Two of the four rotors on a 91 g caged drone turn anticlockwise, seen from above. Design their propeller; we need 200,000 a year.

It goes straight on a motor shaft, 1.0 mm in diameter, that stands 6.5 mm above the motor's top face. A cap covers that face up to 0.9 mm and must not be touched. At blade height the nearest cage rib is 32.6 mm from the shaft's axis, but only 27.9 mm at the clockwise pair, whose propeller mirrors this one. A rib can be knocked inward by a few millimetres.

Each rotor has to lift 28 g in hover and some 37 g at full power, at about 34,000 rpm. The motor can put up to 1.8 mN m into the hub. Blades will strike ribs, curtains and now and then a finger, and should bend rather than break.

Blades that get hit should bend, so I choose PP, injection moulded from a gate on the hub so that both blades fill alike.

The diameter is 47, as on the clockwise pair, which leaves 9.1 mm to the cage here and 4.4 there. The tips run at 84 m/s; for an even blade that means 900 x 84² / 2 = 3 MPa at the root. This one is only about 3.8 wide at the hub: its 0.11 g, centred 13 mm out, pull with some 18 N on 2.6 mm², which is 7 MPa. Lift, 0.18 N a blade at a lever of 14 mm, bends the root by up to 8 MPa more. That makes 15, about half of what PP yields at. The pitch is 25 mm, with the angle held to 32 degrees near the hub. The chord is widest, 10.2, at mid-blade. Blades are 0.75 thick and bevelled to 0.3 at both edges, for less drag.

The hub is 4.3 wide and 6.3 high. Its bore is 5 deep, so on the 6.5 shaft it stops 1.5 above the motor and 0.6 clear of the cap. Three flats in the bore, 0.05 tight each, grip the shaft. At full torque they must hold 1.8 / 0.5 = 3.6 N by friction, which is to be tested. Thrust figures need a test stand too.

The model, in build123d:

```python
"""Anticlockwise propeller, upright. z = 0 is the hub's underside, 1.5 above the motor's top face."""

from math import atan, cos, degrees, pi, radians, sin
from build123d import *

LEAD_IN = 0.3
SHAFT_D = 1
GRIP = 0.1  # on the diameter: the bore's flats are so tight on the shaft, the round between them as loose
PROP_D, PROP_PITCH, PROP_HUB_D, PROP_HUB_H, PROP_BORE_L = 47, 25, 4.3, 6.3, 5
BLADE = ((1, 3), (4, 5), (8, 8.6), (12, 10.2), (16, 10.2), (19.5, 8.8), (22, 6.4), (PROP_D / 2, 3))  # radius, chord
BLADE_Z, BLADE_T, BLADE_CAMBER, BLADE_STEEPEST = 4, 0.75, 0.06, 32
BLADE_EDGE, BLADE_BEVEL = 0.3, 0.5  # both edges are bevelled down to this land, over this width


def outline(corners, radius=0):
    with BuildSketch() as sketch:
        Polygon(*corners, align=None)
        if radius:
            fillet(sketch.vertices(), radius)
    return sketch.sketch


def turned(profile, at=(0, 0)):
    """The profile (r, z), closed on its upright axis and revolved."""
    with BuildPart() as body:
        revolve(Plane.XZ * outline([(0, profile[0][1]), *profile, (0, profile[-1][1])]), Axis.Z)
    return body.part.solid().moved(Pos(*at))


def blade_line(r, chord, hand, lift=0, inset=0):
    """The camber line of the blade's section at radius r, from its trailing edge over its crown to its leading edge; lifted, and inset from both edges."""
    angle = radians(min(degrees(atan(PROP_PITCH / (2 * pi * r))), BLADE_STEEPEST))
    y, z, reach = hand * chord / 2 * cos(angle), chord / 2 * sin(angle), 1 - 2 * inset / chord
    return [Vector(r, share * y, BLADE_Z + share * z + BLADE_CAMBER * chord * (1 - share**2) + lift / cos(angle)) for share in (-reach, 0, reach)]


hand = 1

sections = []
for r, chord in BLADE:
    upper, lower = (blade_line(r, chord, hand, way * BLADE_T / 2, BLADE_BEVEL) for way in (1, -1))
    top, bottom = (blade_line(r, chord, hand, way * BLADE_EDGE / 2) for way in (1, -1))
    trailing, leading = (Wire.make_polygon([upper[end], top[end], bottom[end], lower[end]], close=False).edges() for end in (0, 2))
    sections.append(Wire([Edge.make_spline(upper), *leading, Edge.make_spline(lower[::-1]), *trailing]))
blade = Solid.make_loft(sections)
r, flats = PROP_HUB_D / 2, (SHAFT_D - GRIP) / 2
with BuildPart() as prop:
    add(turned(((r - 0.1, 0), (r, BLADE_Z - 1.4), (r, BLADE_Z + 1.4), (r - LEAD_IN, PROP_HUB_H))))
    add([blade, blade.rotate(Axis.Z, 180)])
    with BuildSketch():
        Circle((SHAFT_D + GRIP) / 2)
        RegularPolygon(flats, 3, major_radius=False, mode=Mode.INTERSECT)
    extrude(amount=PROP_BORE_L, mode=Mode.SUBTRACT)
    add(turned(((SHAFT_D / 2 + LEAD_IN, 0), (SHAFT_D / 2 - GRIP, LEAD_IN + GRIP))), mode=Mode.SUBTRACT)

result = prop.part
```
